Cover wanted for the valves and cable ends at the side of a robot's slide; fitters take it off often. Datum: arm axis, z = 0 on the slide's top.

It screws to a lip whose back is at y 119.5, with M4 threads at x 290/355, z −4.2. The table inside ends at x 381.5. On it two cable chains end in a shoe that reaches to y −75, z 62 and x 381.5, and their cables run on backward under the cover. The valves hang to z −34.

Keep clear of these:
- upright chains, x 264 to 292, y −33 to 68, from z 86 up; their cables, and the post that holds them at x 260 to 264, pass up through the top
- a moving belt, its outer side at x 245, z −100 to −75
- chains lying below, up to z −118

The slide accelerates at 10 m/s². 400 a year, in a hall with oil mist.

It only keeps dust and hands off, so 1.5 mm DC01, laser cut, bent and powder coated, is enough. Flanges on three edges stiffen the face.

The face stands at x 385, 195 mm wide and 182 high, from z −109 to 73. That is 9 mm above the chains below and clears the chain ends inside.

The back flange is 120 mm deep and takes both screws, so two M4 free the whole cover. The top flange is only 55 mm deep and stops 38 mm short of the upright chains. In front the lower corner is cut at a slant, with a flange 180 mm deep along it. That flange's lower inner corner is clipped at x 247, 2 mm outside the belt. The short upright edge above the slant has no flange, because the cables come in there.

CAD program (OpenSCAD, mm):

```openscad
// Product slide cover. x and y are the brief's; z counts from the underside of the robot's foot, 730 below the slide's top.

$fn = 96;
eps = 0.01;

CLEAR = 4.5;  // M4
MEMBER_Z = 570;
COVER_T = 1.5;
COVER_X = 845;
COVER_Z = [621, 803];
PRODUCT_X = 460;  // the arm's axis on the beam's coordinates
CHAIN_JOINTS = 9;
CHAIN_PITCH = 25;
CHAIN_GAP = CHAIN_PITCH / tan(90 / CHAIN_JOINTS);
Y_CHAIN_H = 38;
TABLE_TOP = MEMBER_Z + Y_CHAIN_H + CHAIN_GAP;
COVER_Y = [-74, 121];

x = COVER_X - PRODUCT_X;
t = COVER_T;

corners = [
    [COVER_Y[0] + 72, COVER_Z[0]],
    [COVER_Y[1], COVER_Z[0]],
    [COVER_Y[1], COVER_Z[1]],
    [COVER_Y[0], COVER_Z[1]],
    [COVER_Y[0], 745]
];

// flanges: an edge's number, its depth, how far from each end it begins, and a corner cut from it
flanges = [
    [1, 120, 0, 4, []],
    [2, 55, 4, 0, []],
    [4, 180, 2, 2, [[180 + eps, 0], [180, 0], [138, 82], [138, 150], [180 + eps, 150]]]
];

function edge(k) = corners[(k + 1) % len(corners)] - corners[k];

function arc(r, a, b, n = $fn / 4) =
    [for (i = [0:n]) let (w = a + (b - a) * i / n) [x - 2 * t + r * cos(w), -2 * t + r * sin(w)]];

// Section of a flange: inside radius t, lapping onto the face
module bent(depth) {
    polygon(concat(
        [[x - depth, -t], [x - depth, 0]],
        arc(2 * t, 90, 0),
        [[x, -2.5 * t], [x - t, -2.5 * t]],
        arc(t, 0, 90)
    ));
}

// y looks out of the edge, z runs along it
module at_edge(k) {
    translate([0, corners[k][0], corners[k][1]])
        rotate([atan2(-edge(k)[0], edge(k)[1]), 0, 0])
            children();
}

module leaf(k, depth, start, end, trim) {
    at_edge(k)
        difference() {
            translate([0, 0, start])
                linear_extrude(norm(edge(k)) - end - start)
                    bent(depth);
            if (len(trim) > 0)
                translate([0, eps, 0])
                    rotate([90, 0, 0])
                        linear_extrude(t + 2 * eps)
                            polygon([for (p = trim) [x - p[0], p[1]]]);
        }
}

// The flat sheet, set back where a flange's bend begins
module face() {
    difference() {
        translate([x - t, 0, 0])
            rotate([90, 0, 90])
                linear_extrude(t)
                    polygon(corners);
        for (f = flanges)
            at_edge(f[0])
                translate([x - t - 1, -2 * t, -10])
                    cube([t + 2, 2 * t + 1, norm(edge(f[0])) + 20]);
    }
}

module cover_screws() {
    for (u = [30, 95])
        translate([x - u, COVER_Y[1] + eps, TABLE_TOP - 24])
            rotate([90, 0, 0])
                cylinder(d = CLEAR, h = t + 2 * eps);
}

// A face with flanges folded inward
difference() {
    union() {
        face();
        for (f = flanges)
            leaf(f[0], f[1], f[2], f[3], f[4]);
    }
    cover_screws();
}
```
